The top of a robotic mower has four keys, three lamps and a stop button in one shallow recess. This part covers the recess, keeps rain out of the key openings and lets a finger press through it. Positions are in mm from the stop button's axis, x to the rear.

- Recess floor: x −44.2 to 89.7, y ±48.7, outer corners R14.2, 1.25 deep.
- A raised tongue, 25.6 wide, enters from the front edge to x −29.2; the tongue's own corners there are R3.8.
- The stop button's well is Ø42.5 at the floor and must stay open.
- Key openings: Ø20 at (25.5, ±29) and (62.5, ±29).
- Light pipes: Ø4 at (32.5, ±10.5) and (55, 0), standing 0.25 above the floor. Their Ø7 collars lie flush with it and must be covered.
- Sun, hose water, −10 to 50 °C.
- 8,000 a year.

The part must flex at four places and seal everywhere else, so I make it one flat sheet bonded to the recess floor. PET 0.25 mm thick bends under a finger. On 0.05 mm of acrylic transfer adhesive its top ends 0.05 mm above the light pipes, which does no harm. Plain PET turns brittle in the sun and would crack over the keys and let water in, so the sheet must be a UV-stabilised outdoor grade.

The outline follows the recess 0.2 mm inside its edge, including the notch for the tongue. That lets it drop in without riding up the wall.

The stop button's hole is Ø43, which keeps the film's edge 0.25 mm back from the well, out of the button's way. The lamp holes are Ø4.4. They clear the pipes by 0.2 mm all round and still cover 1.3 mm of each collar.

There are no holes at the keys. The narrowest bonded land beside a key, toward the stop button, is about 7 mm.

A steel-rule die cuts outline and holes from sheet, and the R1 and R4 corners of the notch suit a bent rule.

The part in CadQuery (millimetres):

```python
"""Keypad film. The stop button's axis, the brief's datum, is at x = -228, y = 0 here; z = 0 is the film's underside."""

import cadquery as cq

FILM = [(-257, 13, 4), (-272, 13, 1), (-272, 48.5, 14), (-138.5, 48.5, 14)]
FILM_T = 0.25
LAMPS, LAMP_D = [(-195.5, -10.5), (-195.5, 10.5), (-173, 0)], 4
STOP_X = -228
STOP_D = 41


def flipped(points):
    return [(x, -y, *rest) for x, y, *rest in points]


def both(half):
    """A half outline, or a list of places, with its mirror image across y = 0."""
    return [*half, *flipped(half)[::-1]]


film = cq.Workplane("XY").polyline([(x, y) for x, y, _ in both(FILM)]).close().extrude(FILM_T)
for x, y, r in both(FILM):
    film = film.edges(cq.selectors.NearestToPointSelector((x, y, FILM_T / 2))).fillet(r)

film = (
    film.faces(">Z")
    .workplane(origin=(0, 0, 0))
    .pushPoints([(STOP_X, 0)])
    .hole(STOP_D + 2)
    .pushPoints(LAMPS)
    .hole(LAMP_D + 0.4)
)

result = film
```
